This is the top or bottom member of a glazed cabinet door, 384 mm wide and 18 mm thick. It joins two uprights, each 45 mm wide, so the opening between them is 294 mm. The uprights have a rebate along the glass, 8 mm wide and 12 mm deep from the back. The pane is 307 mm wide and 4 mm thick, and overlaps the opening by 6.5 mm at each side; an 8 x 8 mm bead holds it from behind. At the bottom the member carries the glass, 22 N. The door weighs about 33 N and hangs from one upright, so the four corners together resist about 6 N m of sag. It is seen from the front in a teak living-room cabinet, and 1,600 are made a year.

Four small corners have to keep a heavy pane square, so I choose glued mortise and tenon joints in solid teak. Dowels would have little room beside the rebate.

The rail is 45 mm high, like the uprights are wide, with the same 8 x 12 mm rebate: 4 mm of glass and 8 of bead fill it. The tenons are 5.8 mm thick, about a third of the door, and 37 mm high, the height left behind the rebate. They reach 23 mm past the opening's edge, of which 15 mm lies in solid wood. If the corners share the sag equally, the glue sees about 0.2 N/mm².

The back shoulders are 8 mm longer at each end than the front ones. They fill the uprights' rebates, so no gap shows behind. All of it is sawn with straight cuts, and top and bottom are the same part.

The part in CadQuery (millimetres):

```python
"""Door rail. The back shoulders reach into the stiles' rebates.

Drawn on end: z runs along the rail, x from the opening across its height, and y = 0 is its back.
"""

import cadquery as cq

T = 18
FIT = 0.2  # glue line of the tenons
GLAZED_W = 384
FRAME = 45
REBATE_W = 8
REBATE_D = 12
TENON_T = 6
TENON_L = 23
SIGHT_W = GLAZED_W - 2 * FRAME

rail = cq.Workplane("XY", origin=(0, -T, 0)).box(
    FRAME, T, SIGHT_W, centered=(False, False, True)
)
rebate = cq.Workplane("XY", origin=(0, -REBATE_D, 0)).box(
    REBATE_W, REBATE_D, SIGHT_W, centered=(False, False, True)
)
shoulders = cq.Workplane("XY", origin=(REBATE_W, -REBATE_D, 0)).box(
    FRAME - REBATE_W, REBATE_D, SIGHT_W + 2 * REBATE_W, centered=(False, False, True)
)
tenons = cq.Workplane("XY", origin=(REBATE_W, -T / 2, 0)).box(
    FRAME - REBATE_W, TENON_T - FIT, SIGHT_W + 2 * TENON_L, centered=(False, True, True)
)

result = rail.cut(rebate).union(shoulders).union(tenons)
```
